The two halves of a transformer tank are bolted together over a rubber gasket. If the bolts crush the rubber it will not last, so something rigid has to end their travel along each long side. That is this part.

The gasket is 8 mm thick when free and should lose a quarter of that. It lies inside the bolt row; the stop goes outside it.

From the rim's outer edge, the centres of the 18 mm bolt holes are 35 mm in, which leaves a free strip 26 mm wide. The edge is straight for 2085 mm to each side of the tank's middle, then rounds off. The bolts are M16, grade 8.8, at 94 mm pitch along 4136 mm. Take each at its proof load, 157 mm² × 580 MPa = 91 kN.

The joint is outdoors. Two per tank, 120 a year.

Thickness is the function here. A gasket of 8 mm that may lose a quarter must end at 6 mm, so the stop is a 6 mm bar and the fitter simply tightens until metal meets metal.

Its width follows from the bolts. If one bolt's whole proof load went into the stop, it would press on 94 × 12 mm: 91 000 / 1128 = 81 MPa, well below the 235 MPa yield of S235. A 4 mm strip would see 242 MPa and start to yield.

The bar lies 3 mm in from the rim's edge, which leaves 11 mm to the bolt holes. At 4140 mm long it reaches the outermost bolts of the row and ends 15 mm before the rim's rounded corners, so it stays straight.

It is sawn to length from flat bar and welded to the lower rim, where it cannot be left out at reassembly.

CAD program (OpenSCAD, mm):

```openscad
// Side gasket stop.

$fn = 96;

STOP_W = 12;
STOP_T = 6;
TANK_X = 2070;

half = TANK_X;

translate([-half, -STOP_W / 2, 0])
    cube([2 * half, STOP_W, STOP_T]);
```
